In a robot's elbow, a hollow steel sleeve carries a gear at its rear and drives a reducer in front. This part holds the sleeve's two bearings in the cast aluminium housing. Datum: a ledge inside the housing, positive toward the reducer.

- Housing: a 160 mm bore down to the ledge, which is 9 mm wide (142 to 160 mm across). The reducer is centred in the same bore, and its back stands at +13.5 mm.
- Bearings: two of 50 × 65 × 7 mm. The rear one's inner ring rests on the sleeve's collar at −32 mm.
- Gear: 136 mm across, teeth ending at −45 mm. Its mesh pushes sideways with 325 N at −52 mm, at peak.
- Sleeve speed: 1,400 rpm.
- Fluid grease must pass freely between gear room and reducer.
- 300 a year, 5 to 45 °C.

Sleeve and reducer must share one axis, so the carrier is centred by the reducer's own 160 mm bore, with 0.03 mm of slip. Turned from 6061-T6 bar, it warms and grows with the aluminium housing.

A flange 7 mm thick lies on the ledge, held by six M4 screws on a 151 mm circle, the ledge's middle. With their 4 mm heads it takes 11 of the 13.5 mm in front of the reducer.

A hub of 78 mm reaches 32 mm back to the sleeve's collar. Each end has a 65 mm seat, 7 mm deep, and the 61 mm bore between them leaves a 2 mm shoulder for each outer ring. The bearings' centres are then 32 mm apart, and the overhung gear puts 325 × 55.5 / 32 = 560 N on the rear one, little for its size.

Six 16 mm holes through the flange let the grease pass.

The part in FreeCAD (millimetres):

```python
"""Sleeve carrier. Centred by the same bore as the reducer of J4, the robot's fourth joint.

z runs toward the reducer, and the housing's ledge, the brief's datum, lies at z = 145.
"""

import math
import FreeCAD as App
import Part
from FreeCAD import Vector

Z = Vector(0, 0, 1)
SLIP = 0.03
CLEARANCE = {4: 4.5}


def polar(r, degrees):
    return r * math.cos(math.radians(degrees)), r * math.sin(math.radians(degrees))


def ring(pcd, count, start=0):
    return tuple(polar(pcd / 2, start + 360 * k / count) for k in range(count))


def turned(profile):
    """The profile (r, z) revolved about the z axis."""
    points = [Vector(r, 0, z) for r, z in profile]
    return Part.Face(Part.makePolygon(points + points[:1])).revolve(Vector(0, 0, 0), Z, 360)


RV4_BODY_D, RV4_FLANGE_END = 160, 48
J4_GEAR_END = 14 + 11
J4_Z = 228
GEARBOX_FRONT = J4_Z - RV4_FLANGE_END
NOSE_SEAT = 35
J4_GEAR_Z = 86
B6810 = (50, 65, 7)
SLEEVE_COLLAR = (54.5, 2)
SLEEVE_CARRIER_Z, SLEEVE_CARRIER_HUB, SLEEVE_CARRIER_BORE, SLEEVE_CARRIER_T = J4_GEAR_Z + J4_GEAR_END + SLEEVE_COLLAR[1], 78, 61, 7
SLEEVE_CARRIER_END = GEARBOX_FRONT - NOSE_SEAT + SLEEVE_CARRIER_T
SLEEVE_CARRIER_SCREWS = ring(151, 6, 30)
GREASE_WAYS, GREASE_WAY_D = ring(110, 6, 30), 16

broken = 0.5  # outer corners
lead = 0.5  # chamfer at the mouth of a seat
start, end = SLEEVE_CARRIER_Z, SLEEVE_CARRIER_END
face = end - SLEEVE_CARRIER_T
hub_r, flange_r = SLEEVE_CARRIER_HUB / 2, (RV4_BODY_D - SLIP) / 2
bore_r, seat_r, depth = SLEEVE_CARRIER_BORE / 2, B6810[1] / 2, B6810[2]

body = turned([
    (seat_r + lead, start),
    (hub_r - broken, start),
    (hub_r, start + broken),
    (hub_r, face),
    (flange_r - broken, face),
    (flange_r, face + broken),
    (flange_r, end - broken),
    (flange_r - broken, end),
    (seat_r + lead, end),
    (seat_r, end - lead),
    (seat_r, end - depth),
    (bore_r, end - depth),
    (bore_r, start + depth),
    (seat_r, start + depth),
    (seat_r, start + lead),
])

holes = [Part.makeCylinder(CLEARANCE[4] / 2, SLEEVE_CARRIER_T + 2, Vector(x, y, face - 1)) for x, y in SLEEVE_CARRIER_SCREWS]
holes += [Part.makeCylinder(GREASE_WAY_D / 2, SLEEVE_CARRIER_T + 2, Vector(x, y, face - 1)) for x, y in GREASE_WAYS]

result = body.cut(holes)
Part.show(result)
```
